This is the fixed housing of a sprung vacuum stem. A hollow rod slides and turns in it. Heights are from its underside.

- Mounting: M10 x 1, clamped in a 5 mm plate by two 3 mm nuts at up to 3.5 N m, with at least 9 mm of height adjustment.
- Rod at rest: 6.96 mm diameter up to 4 mm, then 5.46 mm up to 23 mm. It rises 10 mm.
- Spring round the thin part: 6.6 mm outside, 5.7 mm inside. Its upper end bears on the body at 20.5 mm with 1 to 3 N.
- Upper stop: a 7 mm gasket under a 6.5 mm sleeve lands at 23 mm, with up to 39.6 N.
- Lower stop: an 8 mm collar meets the underside.
- Play may move a point 34.5 mm below the underside by 0.2 mm each way.
- Greased; dust and traces of oil.
- 20,000 a year.

Two bearings as far apart as possible keep the play small, so one goes at each end. The lower bore is 7 mm H7. The upper one is 5.5 mm H7 through a 2.5 mm end wall, whose inner face seats the spring.

Between them, the last 1 mm below the seat narrows to 6.8 mm. This centres the spring's top coil and so leads the rod into the upper bearing during assembly. Each bearing also has a 0.4 mm lead-in cone.

The thread runs the full 23 mm. Less two 0.7 mm chamfers, the plate and the nuts, 10.6 mm is left for adjustment. The wall between thread root and bore is 0.89 mm. Full nut torque puts about 1,750 N on its 22 mm², or 80 MPa.

Brass turns quickly and runs well against a greased steel rod. Thread and bearings are cut in one chucking, so they share an axis. Nickel plating protects the outside.

CAD program (CadQuery, mm):

```python
"""Body."""

from math import radians, tan
import cadquery as cq

STOP_BREAK = 0.1  # on the narrow faces that bear as stops and shoulders
TAPER_L, TAPER_ANGLE = 0.4, 60  # lead-in cone where each journal enters its bearing
TAPER_W = TAPER_L * tan(radians(TAPER_ANGLE / 2))
BODY_D = 10
BODY_L = 23
BODY_CHAMFER = 0.7
MAIN_BORE, MAIN_BORE_L = 7, 19.5  # H7
GUIDE_BORE, GUIDE_L = 5.5, 2.5  # H7
POCKET_D = 6.8  # centres the spring's top coil, which leads the stem into the top bearing's cone
POCKET_L = BODY_L - GUIDE_L

body = cq.Workplane("XY").circle(BODY_D / 2).extrude(BODY_L)
body = body.edges("%CIRCLE").chamfer(BODY_CHAMFER)

# Top bearing, spring pocket and main bearing
body = (
    body.faces(">Z").workplane(origin=(0, 0, 0))
    .cskHole(GUIDE_BORE, GUIDE_BORE + 2 * STOP_BREAK, 90)
    .faces("<Z").workplane(origin=(0, 0, 0))
    .hole(POCKET_D, POCKET_L)
    .faces("<Z").workplane(origin=(0, 0, 0))
    .cskHole(MAIN_BORE, MAIN_BORE + 2 * TAPER_W, TAPER_ANGLE, MAIN_BORE_L)
)

# Lead-in to the top bearing, inside the spring's flat seat
body = (
    body.faces("<Z").workplane(offset=-POCKET_L, origin=(0, 0, 0))
    .cskHole(GUIDE_BORE, GUIDE_BORE + 2 * TAPER_W, TAPER_ANGLE, GUIDE_L)
)

result = body
```
